- Bracket in the hip of a walking robot's leg; it grips one servo and meets the next bracket.
- Datum: servo axis. Two 22 mm discs, outer faces 41.5 mm apart, each with eight M2 threads, 3.5 mm deep, every 45° on a 16 mm circle. One, the horn, is driven and has a boss 7.8 mm across, 1.5 mm proud. The other, the idler, turns freely and has a cap 7.6 mm across, 1 mm proud.
- The bracket goes on from the side, with both discs already fitted.
- The next bracket's flat face lies 29 mm from the axis. It has an 8 mm bore and four M2 holes on a 16 mm circle, at 45° to the axis.
- Between the discs stands the body: 38 mm high with its screw heads, rounded to 20.9 mm in front of the axis, 20 mm to each side. Swing: ±95°.
- A flat lead of three 1.4 mm wires must be held to one side.
- Loads: 2.3 N m about the axis at every stall; on landing 30 N with 3.2 N m at the flat face.
- 60 a year.

A U of bent sheet reaches both discs from one side. I laser-cut it from 1.52 mm aluminium 5052-H32, which bends without cracking, then tumble it.

The arms end 3 mm past the axis in an open notch, flared from 8 to 10.4 mm. The boss finds its way in and seats, with no springing of the arms. Five of the eight threads are covered, so stall puts 2.3 / (5 × 0.008) = 58 N on each screw. The arms stand 0.15 mm clear of each disc to allow for scatter in the bends.

The web would flex on its own, so both its edges are turned in as lips, 31 mm long. They reach to 21.8 mm from the axis and clear the body by 0.5 mm at full swing. Every step loads the ends of these lips, so each runs out in a half-round relief of R1.5, not a sharp corner.

Two holes, 16 mm apart in each arm, take the lead's tie.

CAD program (FreeCAD, mm):

```python
"""Hip fork. The servo's axis is z; the web stands at +x."""

from math import cos, radians, sin

import FreeCAD as App
import Part
from FreeCAD import Vector

HIP = 58
CLEAR = {2: 2.2, 2.5: 2.7, 3: 3.2}
HORN_Z = 20.75
HORN_CIRCLE = 16
HORN_HOLES = [(HORN_CIRCLE / 2 * cos(radians(a)), HORN_CIRCLE / 2 * sin(radians(a))) for a in range(0, 360, 45)]
HORN_BOSS = 7.8
PILOT_D = HORN_BOSS + 0.2  # the fork centres on the horn's boss
SHEET_T, BEND_R = 1.52, 1.52
FORK_REACH, FORK_TIP, FORK_W, FORK_NOTCH, FORK_TIP_R = HIP / 2, 3, 22, 10.4, 2
FORK_PLAY = 0.15
FORK_IN = HORN_Z + FORK_PLAY
FORK_OUT = FORK_IN + SHEET_T
FORK_HOLES = HORN_HOLES[-2:] + HORN_HOLES[:3]
FORK_SLOTS_X, FORK_SLOT = (13.5, 19.5), (10, 2.5)
TIE_X, TIE_Y = 16.5, 8
LIP_L, LIP_H = 31, 7.2
LIP_RELIEF_R = 1.5  # a half-round relief in the web's edge at each end of a lip
WEB_BORE, WEB_SLOT, WEB_SLOT_Z = 8, (5, 3), 14
WEB_HOLE_Y, WEB_HOLE_Z = 5.5, 15
WEB_BOLTS = HORN_HOLES[1::2]


def prism(edges, depth):
    """The closed outline in XY, its edges in order, extruded by depth to each side."""
    face = Part.Face(Part.Wire(edges))
    return face.translated(Vector(0, 0, -depth)).extrude(Vector(0, 0, 2 * depth))


def line(a, b):
    return Part.LineSegment(Vector(*a), Vector(*b)).toShape()


def arc(a, b, c):
    return Part.Arc(Vector(*a), Vector(*b), Vector(*c)).toShape()


def hole(x, y, r, depth):
    return Part.makeCylinder(r, 2 * depth, Vector(x, y, -depth))


def u_section(back, tip, inner):
    """A bent U in the sheet's gauge: its back at x = back, its legs reaching to x = tip, 2 x inner apart."""
    x, y = back - SHEET_T - BEND_R, inner - BEND_R  # centre of the bend
    outer = inner + SHEET_T
    r = BEND_R + SHEET_T
    d = r * sin(radians(45))
    edges = [
        line((tip, -outer), (x, -outer)),
        arc((x, -outer), (x + d, -y - d), (back, -y)),
        line((back, -y), (back, y)),
        arc((back, y), (x + d, y + d), (x, outer)),
        line((x, outer), (tip, outer)),
        line((tip, outer), (tip, inner)),
    ]
    r = BEND_R
    d = r * sin(radians(45))
    edges += [
        line((tip, inner), (x, inner)),
        arc((x, inner), (x + d, y + d), (x + r, y)),
        line((x + r, y), (x + r, -y)),
        arc((x + r, -y), (x + d, -y - d), (x, -inner)),
        line((x, -inner), (tip, -inner)),
        line((tip, -inner), (tip, -outer)),
    ]
    return edges


def web_openings(depth):
    return [hole(0, 0, WEB_BORE / 2, depth)] + [hole(x, y, CLEAR[2] / 2, depth) for x, y in WEB_BOLTS]


def fork_web_openings(depth):
    openings = web_openings(depth)
    length, width = WEB_SLOT
    for j in (-1, 1):
        slot = Part.makeBox(length, width, 2 * depth, Vector(-length / 2, j * WEB_SLOT_Z - width / 2, -depth))
        corners = [e for e in slot.Edges if abs(e.CenterOfMass.z) < 0.01]
        openings.append(slot.makeFillet(SHEET_T / 2, corners))
        for i in (-1, 1):
            openings.append(hole(i * WEB_HOLE_Y, j * WEB_HOLE_Z, CLEAR[2] / 2, depth))
            openings.append(hole(i * FORK_W / 2, j * (LIP_L / 2 + LIP_RELIEF_R), LIP_RELIEF_R, depth))
    return openings


def fork_arm_openings(depth):
    """The flared notch leads the horn's boss in and seats on it; the half ring of holes mates with horn and idler."""
    r = PILOT_D / 2
    # the flare runs on past the tip at the same slope
    x, y = -2 * FORK_TIP, FORK_NOTCH - r
    openings = [prism([
        arc((0, -r), (r, 0), (0, r)),
        line((0, r), (x, y)),
        line((x, y), (x, -y)),
        line((x, -y), (0, -r)),
    ], depth)]
    for x, y in FORK_HOLES + [(TIE_X, TIE_Y), (TIE_X, -TIE_Y)]:
        openings.append(hole(x, y, CLEAR[2] / 2, depth))
    r = FORK_SLOT[1] / 2
    y = FORK_SLOT[0] / 2 - r
    for x in FORK_SLOTS_X:
        openings.append(prism([
            line((x + r, -y), (x + r, y)),
            arc((x + r, y), (x, y + r), (x - r, y)),
            line((x - r, y), (x - r, -y)),
            arc((x - r, -y), (x, -y - r), (x + r, -y)),
        ], depth))
    return openings


fork = prism(u_section(FORK_REACH, -FORK_TIP, FORK_IN), FORK_W / 2)
fork = fork.rotated(Vector(0, 0, 0), Vector(1, 0, 0), 90)
tip_corners = [e for e in fork.Edges if abs(e.CenterOfMass.x + FORK_TIP) < 0.01 and e.Length < 2 * SHEET_T]
fork = fork.makeFillet(FORK_TIP_R, tip_corners)

lips = prism(u_section(FORK_REACH, FORK_REACH - LIP_H, FORK_W / 2 + BEND_R), LIP_L / 2)
fork = fork.fuse(lips).removeSplitter()

fork = fork.cut(fork_arm_openings(FORK_OUT + 1))

# x to y, y to z, z to x
web = App.Placement(Vector(FORK_REACH, 0, 0), App.Rotation(Vector(1, 1, 1), 120))
fork = fork.cut([s.transformed(web.toMatrix()) for s in fork_web_openings(2 * SHEET_T)])

result = fork.removeSplitter()
Part.show(result)
```
